- Job: roof a servo's gear train, hold the upper shaft ends and hang the servo in its bracket. Heights run from this part's lower face, x from its middle toward the output.
- Below: a 40 x 20 body with a spigot 37.4 x 17.4, corners cut at 45 degrees, 1.5 high, sealed by a 0.7 cord. M2 screws on 36 x 16 rise 5.9.
- Output, x = 10: bearing 13 x 3.5 from 9.8 up, then an O-ring 6 x 1 on the 6 mm shaft. The arm's hub starts at 15.9.
- Bushes 4 across, 2.5 long, with flanges 6.4 x 0.2: x = -1, thrust face 9.6; x = -10.2, thrust face 9.8.
- Gears up to 16.9 across turn below 9.7.
- Bracket: opening 40.5 x 20.5, upper face at 4, M3 screws on 48 x 10.
- Stall: 5.39 N m into the bracket; 810 N on the bearing, 520 and 200 N on the bushes.
- IP67 outside. 2,000 a year.

All the seats open downward, so the inside is milled in one holding from 6061-T6 bar and the shafts stay in line. Roof, boss and ears follow, then anodising. The bearing presses on its seat with 810 / (13 × 3.5) = 18 MPa, which aluminium carries easily.

The roof is 4.2 mm thick. Bearing and O-ring together need more, so a boss 12 mm across rises 1.6 mm over the shaft and closes the O-ring's groove. The rear bush is sunk 0.2 mm to bring its thrust face level with the ceiling.

At the joint the 1.28 mm wall is cut back to 0.77 mm over a height of 1 mm. The cord is squeezed there sideways against the spigot, whatever the screws do.

The ears are 2.2 mm thick. Their 5.3 mm holes lie on 49.5 x 10 and still pass M3 screws on 48 x 10, with washers under the heads. They are open at the ends through 3 mm throats. Above the ears the blend at their roots is 0.4 mm. Below them that would be wider than the 0.25 mm gap to the bracket, and a sharp-edged opening would hold the ears 0.03 mm off its face. There the blend is 0.2 mm, which clears by 0.05 mm with the servo centred in the opening.

The part in CadQuery (millimetres):

```python
"""Top case. Origin in the middle of the seam face, which is its lower face.

CASE_H and the names that end in _Z are heights above the servo's underside, 25 mm further down.
"""

import math
import cadquery as cq

CASE_L, CASE_W, CASE_H = 40, 20, 39
CASE_R = 2  # upright corners
BEVEL = 0.4  # round the roof and the boss
BLEND = 0.4  # above the ears and at the foot of the boss
EAR_BLEND = 0.2  # under the ears, within the bracket's gap of 0.25
SEAM_Z = 25  # top case on middle case
SCREW_X, SCREW_Y = 18, 8
SCREW_D = 2
SCREW_HOLE_L = 7.8  # tapped corners of the top case
EAR_L, EAR_Z, EAR_T = 54.2, 29, 2.2
EAR_PITCH_X, EAR_PITCH_Y = 49.5, 10  # the holes take screws on the standard servo's 48 x 10 pattern
EAR_HOLE_D, EAR_THROAT = 5.3, 3
OUTPUT_X = 10
BOSS_D, BOSS_H = 12, 1.6
LEAD_IN = 0.2  # chamfer on seats and spigots
OCTAGON_CUT, OCTAGON_R = 5.4, 4.2
GLAND_W = 0.53
UPPER_GLAND_L = 1
GLAND_LEAD_IN = 0.25
GEAR_WALL = 1.3
PILOT_PLAY = 0.02  # top case on the spigot of the body below, a side
UPPER_GLAND = GEAR_WALL - GLAND_W
PINION_2 = dict(module=0.4, teeth=9, angle=25, shift=0.5, tip_d=4.65)
WHEEL_3 = dict(module=0.4, teeth=37, angle=25, shift=-0.5, tip_d=15.2)
PINION_3 = dict(module=0.5, teeth=11, angle=25, shift=0.6, tip_d=6.9)
OUTPUT_GEAR = dict(module=0.5, teeth=33, angle=25, shift=-0.6, tip_d=16.9)
CENTRE_X = OUTPUT_X - OUTPUT_GEAR["module"] * (OUTPUT_GEAR["teeth"] + PINION_3["teeth"]) / 2
REAR_X = CENTRE_X - WHEEL_3["module"] * (WHEEL_3["teeth"] + PINION_2["teeth"]) / 2
BUSH_D = 4
BUSH_RUN_OUT = 0.5
ROOF_BUSH_L = 2.5
BUSH_FLANGE_T = 0.2
SPOT_FACE_D = 6.6
CEILING_Z = 34.8
BEARING_D, BEARING_W = 13, 3.5  # ISO 618/6, the 686 without shields, C0 440 N; at stall the teeth put 355 N on it, a link in the outermost hole of the servo's arm up to 455 N more
BEARING_SEAT_D = BEARING_D - 0.005  # K6
RELIEF_D, RELIEF_H = 10.5, 0.2  # each seat's shoulder touches the outer ring only
SHAFT_GLAND_D = 7.65
SHAFT_GLAND_H = 1.4
BOSS_BORE = 6.2
QUADRANTS = ((1, 1), (-1, 1), (-1, -1), (1, -1))
CASE_SCREWS = [(sx * SCREW_X, sy * SCREW_Y) for sx, sy in QUADRANTS]


def case_outline(length=CASE_L):
    return cq.Sketch().rect(length, CASE_W).vertices().fillet(CASE_R).reset()


def octagon(inset):
    """The line that walls, lips and seam rings follow, `inset` inside the case's sides."""
    return (
        cq.Sketch()
        .rect(CASE_L - 2 * inset, CASE_W - 2 * inset)
        .vertices()
        .chamfer(OCTAGON_CUT - inset * (2 - math.sqrt(2)))
        .reset()
        .vertices()
        .fillet(OCTAGON_R - inset)
        .reset()
    )


def prism(outline, height):
    return cq.Workplane("XY").placeSketch(outline).extrude(height)


def cylinder(x, z, diameter, height):
    return cq.Workplane("XY", origin=(x, 0, z)).circle(diameter / 2).extrude(height)


def rim(part, x, diameter, z):
    """The circular edge of that diameter about (x, 0), at that height."""
    return [
        e
        for e in part.edges("%CIRCLE").vals()
        if abs(2 * e.radius() - diameter) < 0.001 and (e.Center() - cq.Vector(x, 0, z)).Length < 0.001
    ]


def bearing_seat(x, z):
    """Its mouth is at height z; it reaches along +z."""
    return (
        cylinder(x, z, BEARING_SEAT_D, BEARING_W)
        .union(cylinder(x, z, RELIEF_D, BEARING_W + RELIEF_H))
        .union(cylinder(x, z, BOSS_BORE, 2 * BEARING_W))
    )


roof, ceiling, ear = CASE_H - SEAM_Z, CEILING_Z - SEAM_Z, EAR_Z - SEAM_Z
top = prism(case_outline(), roof).faces(">Z").edges().chamfer(BEVEL)
top = top.union(
    cq.Workplane("XY", origin=(0, 0, ear)).box(
        EAR_L + 2 * CASE_R, CASE_W + 2 * CASE_R, EAR_T, centered=(True, True, False)
    )
)
for face, blend in ((1, EAR_BLEND), (2, BLEND)):  # level faces from below: seam, ears' underside, ears' top, roof
    level = top.faces("|Z").faces(f">Z[{face}]").val()
    top = top.newObject(level.innerWires()[0].Edges()).fillet(blend)
top = top.intersect(prism(case_outline(EAR_L), roof))
top = top.cut(
    cq.Workplane("XY").rarray(EAR_PITCH_X, EAR_PITCH_Y, 2, 2).circle(EAR_HOLE_D / 2).extrude(roof)
).cut(
    cq.Workplane("XY").rarray(EAR_L, EAR_PITCH_Y, 2, 2).rect(EAR_L - EAR_PITCH_X, EAR_THROAT).extrude(roof)
)
top = top.union(cylinder(OUTPUT_X, roof, BOSS_D, BOSS_H)).faces(">Z").edges().chamfer(BEVEL)
top = top.newObject(rim(top, OUTPUT_X, BOSS_D, roof)).fillet(BLEND)

# gear room, seam gland, seats and tapped corners
top = top.cut(prism(octagon(GEAR_WALL - PILOT_PLAY), ceiling))
top = top.cut(prism(octagon(UPPER_GLAND), UPPER_GLAND_L))
top = top.newObject(top.faces("<Z").val().innerWires()[0].Edges()).chamfer(GLAND_LEAD_IN)
top = (
    top.cut(bearing_seat(OUTPUT_X, ceiling))
    .cut(cylinder(OUTPUT_X, ceiling, SHAFT_GLAND_D, BEARING_W + SHAFT_GLAND_H))
    .cut(cylinder(CENTRE_X, ceiling, BUSH_D, ROOF_BUSH_L + BUSH_RUN_OUT))
    .cut(cylinder(REAR_X, ceiling + BUSH_FLANGE_T, BUSH_D, ROOF_BUSH_L + BUSH_RUN_OUT))
    .cut(cylinder(REAR_X, ceiling, SPOT_FACE_D, BUSH_FLANGE_T))
    .cut(cq.Workplane("XY").pushPoints(CASE_SCREWS).circle(SCREW_D / 2).extrude(SCREW_HOLE_L))
)
top = top.newObject(
    rim(top, OUTPUT_X, BEARING_SEAT_D, ceiling)
    + rim(top, CENTRE_X, BUSH_D, ceiling)
    + rim(top, REAR_X, BUSH_D, ceiling + BUSH_FLANGE_T)
).chamfer(LEAD_IN)

result = top
```
